Please design the cap that shuts the drain under a spraying drone's 5 litre tank. Students take it off by hand after each session, and the tank's strainer must come away with it.

The datum is the lower end of the drain spigot, which points down. The spigot has an M22 × 1.5 outside thread over its last 7.3 mm and a 15 mm bore. A 44 mm shoulder lies 10 mm above its end.

A rubber gasket, 13.5 × 23 × 2 mm, seals on the spigot's end and should be squeezed to 1.6 mm. The strainer is a 14 mm thimble that stands in the gasket's bore and reaches up into the spigot. The head of liquid is about 0.2 m. Crop chemicals wet everything here. We build 500 drones a year.

With 0.2 m of liquid the pressure is only 2 kPa, so grip and chemical resistance decide the cap, not strength. Acetal stands up to the wet, threads cleanly and can be turned from bar, which needs no mould for 500 pieces.

The inside is 11 mm deep. With the gasket at 1.6 mm, the cap's mouth then stops 0.6 mm short of the spigot's shoulder, so the gasket always takes the load. About 5.8 mm of thread engages, nearly four turns.

Above the floor, a relief 22.6 mm across and 3.15 mm high lets the threading tool run out. The 23 mm gasket is a light press in it, so gasket and strainer stay with the cap when it comes off.

The outside is 28 mm across, which leaves 2.7 mm of wall at the relief, 2.1 mm of it under the grooves of the knurl. The floor is 2.5 mm thick, and the lower edge is rounded with 3 mm for the fingers.

The side is knurled, because the grip of a smooth one falls short. Squeezed by a fifth, a gasket of 4 MPa rubber presses on the spigot's end with about 110 N, and the cap then takes some 0.7 N m to turn. Wet fingers that pinch with 60 N get only 0.3 N m from smooth acetal, at a friction of 0.2. So the 10 mm of straight side has a coarse straight knurl cut into it, 55 grooves 1.6 mm in pitch and 0.6 mm deep. At a friction of about 0.5 that gives 0.5 × 60 N × 28 mm = 0.84 N m, a fifth more than the cap takes.

The model, in build123d:

```python
"""Drain cap. Screwed off by hand, it lets the tank run out and brings the strainer with it.

The origin is the middle of the cap's mouth, 9.4 mm above the spigot's lower end when the cap is shut; z points up.
"""

import math
from build123d import *

OUTLET_THREAD = 22
DRAIN_D = 28
DRAIN_H = 13.5
DRAIN_DEPTH = 11
KNURL_TEETH = 55  # 1.6 mm in pitch
KNURL_DEPTH = 0.6


def route(points, radii, closed=False):
    """Lines and arcs through points, each corner rounded to its radius."""
    points, corners = [Vector(p) for p in points], []
    for i, (p, r) in enumerate(zip(points, radii)):
        if not r or not closed and i in (0, len(points) - 1):
            corners.append((p,))
            continue
        a, b = (points[i - 1] - p).normalized(), (points[(i + 1) % len(points)] - p).normalized()
        half = math.radians(a.get_angle(b)) / 2
        corners.append((p + a * (r / math.tan(half)), p + (a + b).normalized() * (r / math.sin(half) - r), p + b * (r / math.tan(half))))
    edges = []
    for here, there in zip(corners, corners[1:] + corners[:1] * closed):
        if len(here) == 3:
            edges.append(Edge.make_three_point_arc(*here))
        if (there[0] - here[-1]).length > 1e-4:
            edges.append(Edge.make_line(here[-1], there[0]))
    return edges


def outline(corners):
    """A flat face from corners (x, y) or (x, y, radius)."""
    face = Face(Wire(route([c[:2] for c in corners], [c[2] if len(c) > 2 else 0 for c in corners], closed=True)))
    return face if face.normal_at().Z > 0 else -face


DRAIN_OUT = [(DRAIN_D / 2 - 0.5, 0), (DRAIN_D / 2, -0.5), (DRAIN_D / 2, -DRAIN_H, 3), (8, -DRAIN_H)]
DRAIN_RELIEF = (OUTLET_THREAD / 2 + 0.3, 3.15 - DRAIN_DEPTH, -DRAIN_DEPTH)

r, (relief, z0, z1) = OUTLET_THREAD / 2, DRAIN_RELIEF
with BuildPart() as part:
    with BuildSketch(Plane.XZ):
        add(outline([(r, 0), *DRAIN_OUT, (0, -DRAIN_H), (0, z1), (relief, z1), (relief, z0), (r, z0)]))
    revolve(axis=Axis.Z)
    # a coarse straight knurl for wet fingers: V grooves of 90 degrees, which run out in the rounded edge
    with BuildSketch(Plane.XY.offset(-DRAIN_H)):
        with PolarLocations(DRAIN_D / 2, KNURL_TEETH, start_angle=180 / KNURL_TEETH):
            add(outline([(-KNURL_DEPTH, 0), (0.1, -KNURL_DEPTH - 0.1), (0.1, KNURL_DEPTH + 0.1)]))
    extrude(amount=DRAIN_H + 1, mode=Mode.SUBTRACT)

result = part.part
```
